A pallet shuttle runs on two rails a little above the warehouse floor. At each support a post stands under each rail, and this part joins the two posts and keeps the rails' gauge.

- The posts' inner faces are 926 mm apart; each post is 80 mm wide along the lane, with corners rounded to 8 mm.
- The joint to both faces is permanent.
- Measured from the floor, the shuttle's lowest point passes at 82 mm. Stay at least 10 mm below it.
- No forks enter here.
- Side push from the shuttle's guide rollers, taken as a tenth of the loaded weight: 1.7 kN along the part, either way.
- Dry indoor air.
- 450 a year.

The part works as a strut and tie, so a stock square tube cut to length does the job. I take 50 × 50 × 2 mm in S235, sawn square at 926 mm. Its section is 50² − 46² = 384 mm², less a little at the corners, so 1.7 kN gives under 5 MPa. Strength doesn't set the size. The 50 mm faces give a long weld on each post, which helps to keep the posts upright, and they leave 7 mm of flat on both sides for the fillets.

With its underside 15 mm above the floor, the tube's top is at 65, and the shuttle passes 17 above it.

Welding to the posts closes both ends. Air shut inside would expand when the support is powder coated in an oven, so one 6 mm vent is drilled in the middle of the lower wall, where it doesn't show.

CAD program (CadQuery, mm):

```python
"""Cross tie, drawn about its own middle: z = 0 lies 40 above the floor."""

import cadquery as cq

RAIL_T = 4
LIP_X = 459
TIE = 50
TIE_WALL = 2
POST = 40
POST_X = LIP_X + RAIL_T + POST / 2
high = TIE
length = 2 * (POST_X - POST / 2)

bore = (
    cq.Workplane("XY")
    .box(length, TIE - 2 * TIE_WALL, high - 2 * TIE_WALL)
    .edges("|X")
    .fillet(TIE_WALL)
)

tube = (
    cq.Workplane("XY")
    .box(length, TIE, high)
    .edges("|X")
    .fillet(2 * TIE_WALL)
    .cut(bore)
    .cut(cq.Workplane("XY").circle(3).extrude(-high))  # vent
)

result = tube
```
